- Hand-loaded carrier for five 76 x 26 x 1 mm slides in a scanner. 60 a year; 0.25 kg at most, loaded.
- Datum: rear end y = 0, underside z = 0.
- Slides lie crosswise, undersides at z 5, free ends at x -38.5, centres from y -21.5 forward at 29 mm pitch.
- Light cone from below, 17.5° half-angle: 22 x 50 mm fully lit.
- An objective passes 1.17 mm above the slides.
- Guide grooves: x ±44.7, from z 0, 2.2 high left, 3 high right; arms between them at ±42.4. It must not enter reversed.
- Front slot: 92 wide, z -1.5 to 9.5.
- One leaf spring per slide at the right: foot x 29.5–35, M2 at x 32.25, level with the slide's centre and 21.5 ahead, foot on z 2.8.
- End stop behind: magnets at x ±14, z 1.75. Magnetic switch below (26, -36).

All five slides must lie in one plane, or the focus drive hunts from slide to slide. One aluminium plate with its seats cut in a single set-up gives that. Anodising lets the edges slide in the grooves.

The side tongues are 2 mm thick on the left and 2.8 on the right. Reversed, the thick one meets a 2.2 mm groove and stops. The rear corners taper to lead in.

At the free ends a rail leans 0.3 mm over the slides at 30°, so the springs wedge them down. It stands 0.5 mm above the glass, clear of the objective.

Each window is 25.4 mm wide at the seat and flares 14° a side, which leaves 24.3 mm fully lit. The price is a web only 1.1 mm thick at the underside, 3.6 mm at the seat. The spring feet lie in a channel with 0.1 mm play a side. Two magnets sit in the rear face, a third over the switch. A 40 x 9 mm slot at the front is the finger grip.

The part in build123d (millimetres):

```python
"""Tray. Each ISO 8037 slide lies between two ribs. The spring at its label end pushes its free end under the rail's lip, which wedges it down on the seat.
The springs' feet lie in a channel under the labels. The windows widen downward with the condenser's cone of light."""

import functools
import math
from build123d import *

TRAY_L = 172
TRAY_HALF = 42
TRAY_T = 6
TRAY_FACE_HALF = 38
GRIP_L = 6
SEAT_RIB_HALF = 28
TONGUE, TONGUE_TS, TONGUE_LEAD = 2.5, (2, 2.8), 14  # the left one is thinner, so that the tray goes in one way only
SLIDE_WINDOW_XS, SLIDE_WINDOW_W, SLIDE_WINDOW_R, SLIDE_WINDOW_FLARE = (-37.9, 23.5), 25.4, 3.5, 14  # at the seat; they widen downward
MAGNET_X = 14
MAGNET_Z = 3
TRIP_X = 26
SLIDE_L, SLIDE_W, SLIDE_T, SLIDE_SHORT = 76, 26, 1, 1  # ISO 8037 microscope slide; it may be this much shorter
SLIDES, SLIDE_PITCH, SLIDE_LAST, SLIDE_LEFT, SLIDE_PLAY = 5, 29, -21.5, -38.5, 0.2
LIP_Z, LIP_ANGLE, SLIDE_RAIL_YS = 1.5, 30, (-150, -10)  # the overhang at the free end of a slide; the objective passes over the lip
LEAF_T = 0.3
LEAF_L = 16.5
LEAF_ROOT = 6
LEAF_NOSE = 2
LEAF_PRESS = 1
CURL_R = 1.4
CURL_Z = 1.8
LEAF_FOOT_XS = (-8, -2.5)
LEAF_PLAY = 0.1
LEAF_SCREW_YS = (-21.5, 0)
STOP_POST = 3
STOP_POST_Y = 11
UP = (0, 0, 1)
DOWN = (0, 0, -1)
BACK = (0, 1, 0)


def tan(angle):
    return math.tan(math.radians(angle))


def both(size, middle=0):
    return middle - size, middle + size


def grid(xs, ys, zs):
    """All points with these x, y and z; each is one value or several."""
    xs, ys, zs = (v if isinstance(v, (tuple, list)) else [v] for v in (xs, ys, zs))
    return [(x, y, z) for x in xs for y in ys for z in zs]


def facing(point, out):
    return Plane(point, z_dir=out).location


def point_in(where, point):
    return tuple(round(v, 6) for v in (where * Pos(*point)).position)


def points_in(where, points):
    return [point_in(where, p) for p in points]


def level(z):
    return Plane.XY.offset(z)


def span(xs, ys, radius=0, mode=Mode.ADD):
    """A rectangle between two x and two y, in the open sketch."""
    with Locations((sum(xs) / 2, sum(ys) / 2)):
        if radius:
            RectangleRounded(xs[1] - xs[0], ys[1] - ys[0], radius, mode=mode)
        else:
            Rectangle(xs[1] - xs[0], ys[1] - ys[0], mode=mode)


def slab(xs, ys, zs, mode=Mode.ADD):
    """A box between two x, two y and two z, in the open part."""
    with Locations((sum(xs) / 2, sum(ys) / 2, sum(zs) / 2)):
        Box(abs(xs[1] - xs[0]), abs(ys[1] - ys[0]), abs(zs[1] - zs[0]), mode=mode)


def mirrored(half):
    """The corners of an outline, from those of its right half."""
    return *half, *[(-x, y) for x, y in reversed(half)]


def turned(*profile):
    """A body of revolution about z, from its (radius, z) corners."""
    with BuildPart() as body:
        with BuildSketch(Plane.XZ):
            Polygon(*[p for p, q in zip(profile, profile[1:] + profile[:1]) if p != q], align=None)
        revolve(axis=Axis.Z)
    return body.part


@functools.cache
def bore(*steps, point=False, lead_in=0):
    """The room of a hole that runs down from z = 0; each step is a diameter and the depth where it ends."""
    profile, top = [(0, 0), (steps[0][0] / 2 + lead_in, 0)], lead_in
    for d, depth in steps:
        profile += [(d / 2, -top), (d / 2, -depth)]
        top = depth
    return turned(*profile, (0, -top - point * d / 2 / tan(59)))


def tapped_through(size, length, lead_in=0):
    return bore((size, length), lead_in=lead_in)


def holes(hole, points, out=UP):
    """Cut a hole at each point of a face that looks toward out, in the open part."""
    with Locations(*[facing(p, out) for p in points]):
        add(hole, mode=Mode.SUBTRACT)


SEAT_Z = TRAY_T - SLIDE_T
CURL_X = math.sqrt((CURL_R + LEAF_T) ** 2 - (CURL_Z - SLIDE_T) ** 2) - SLIDE_SHORT - LEAF_PRESS
LEAF_X, LEAF_FLOOR = CURL_X + CURL_R, TONGUE_TS[1] - SEAT_Z
LEAF_ROOT_YS = -LEAF_NOSE - LEAF_L - LEAF_ROOT, -LEAF_NOSE - LEAF_L
LIP_FOOT, LIP_TIP = SLIDE_T * tan(LIP_ANGLE), (LIP_Z - SLIDE_T) * tan(LIP_ANGLE)  # how far a lip lies back from and stands over the slide's end


def all_in(frames, points):
    return [p for where in frames for p in points_in(where, points)]


TRAY_MAGNETS, TRIP_MAGNET = grid(both(MAGNET_X), 0, MAGNET_Z), (TRIP_X, SLIDE_LAST - SLIDE_PITCH / 2, 0)  # two hold the tray, one trips the switch
SLIDE_YS = [SLIDE_LAST - k * SLIDE_PITCH for k in range(SLIDES)]
LEAVES = [Pos(SLIDE_LEFT + SLIDE_L, y, SEAT_Z) for y in SLIDE_YS]
LEAF_SCREWS = grid(sum(LEAF_FOOT_XS) / 2, LEAF_SCREW_YS, LEAF_FLOOR)


def slide_windows(wider):
    """The tray's windows, this much wider all round than at the seat."""
    with BuildSketch() as windows:
        for y in SLIDE_YS:
            span((SLIDE_WINDOW_XS[0] - wider, SLIDE_WINDOW_XS[1] + wider), both(SLIDE_WINDOW_W / 2 + wider, y), SLIDE_WINDOW_R + wider)
    return windows.sketch


outer, label_end, (thin, thick) = TRAY_HALF + TONGUE, SLIDE_LEFT + SLIDE_L, TONGUE_TS
channel = label_end + LEAF_FOOT_XS[0] - LEAF_PLAY, label_end + LEAF_FOOT_XS[1] + LEAF_PLAY
with BuildPart() as tray:
    with BuildSketch() as outline:
        Polygon(*mirrored([(outer, -TRAY_L), (outer, -TONGUE_LEAD), (TRAY_FACE_HALF, 0)]), align=None)
        fillet(outline.vertices().group_by(Axis.Y)[0], GRIP_L)
    extrude(amount=SEAT_Z)
    slab(both(SEAT_RIB_HALF), (-TRAY_L, 0), (SEAT_Z, TRAY_T))
    for y in SLIDE_YS:
        slab(both(outer), both(SLIDE_W / 2 + SLIDE_PLAY, y), (SEAT_Z, TRAY_T), Mode.SUBTRACT)
    with BuildSketch(Plane.XZ.offset(-SLIDE_RAIL_YS[0])):
        with Locations((0, SEAT_Z)):
            Polygon((-TRAY_HALF, 0), (SLIDE_LEFT - LIP_FOOT, 0), (SLIDE_LEFT + LIP_TIP, LIP_Z), (-TRAY_HALF, LIP_Z), align=None)
    extrude(amount=SLIDE_RAIL_YS[1] - SLIDE_RAIL_YS[0], dir=BACK)
    with BuildSketch(Plane.YZ):  # the rail's end leads into the hood's slot
        with Locations((SLIDE_RAIL_YS[1], SEAT_Z + LIP_Z)):
            RegularPolygon(LIP_Z - SLIDE_T, 4)
    extrude(amount=outer, both=True, mode=Mode.SUBTRACT)
    slab((-outer, -TRAY_HALF), (-TRAY_L, 0), (thin, TRAY_T), Mode.SUBTRACT)
    with BuildSketch(level(thick)):
        span((TRAY_HALF, outer), (-TRAY_L, 0))
        span((channel[0], 2 * outer), (GRIP_L - TRAY_L, GRIP_L), 3)
        for y in SLIDE_YS:  # the channel's outer wall, between the roots of two springs
            span((channel[1], label_end), (y + LEAF_ROOT_YS[1] + 0.5, y + LEAF_ROOT_YS[0] + SLIDE_PITCH - 0.5), mode=Mode.SUBTRACT)
    extrude(amount=TRAY_T, mode=Mode.SUBTRACT)
    slab(both(STOP_POST / 2, label_end + LEAF_X + STOP_POST / 2), both(STOP_POST / 2, SLIDE_LAST + STOP_POST_Y), (thick, TRAY_T))  # keeps the last spring from being overbent
    extrude(slide_windows(SEAT_Z * tan(SLIDE_WINDOW_FLARE)), amount=SEAT_Z, taper=SLIDE_WINDOW_FLARE, mode=Mode.SUBTRACT)
    with BuildSketch():
        with Locations((0, 10 - TRAY_L)):
            SlotOverall(40, 9)  # finger grip
    extrude(amount=TRAY_T, mode=Mode.SUBTRACT)
    holes(tapped_through(2, thick), all_in(LEAVES, LEAF_SCREWS))
    holes(bore((4.1, 2), point=True), TRAY_MAGNETS, BACK)
    holes(bore((4.1, 2), point=True), [TRIP_MAGNET], DOWN)

result = tray.part
```
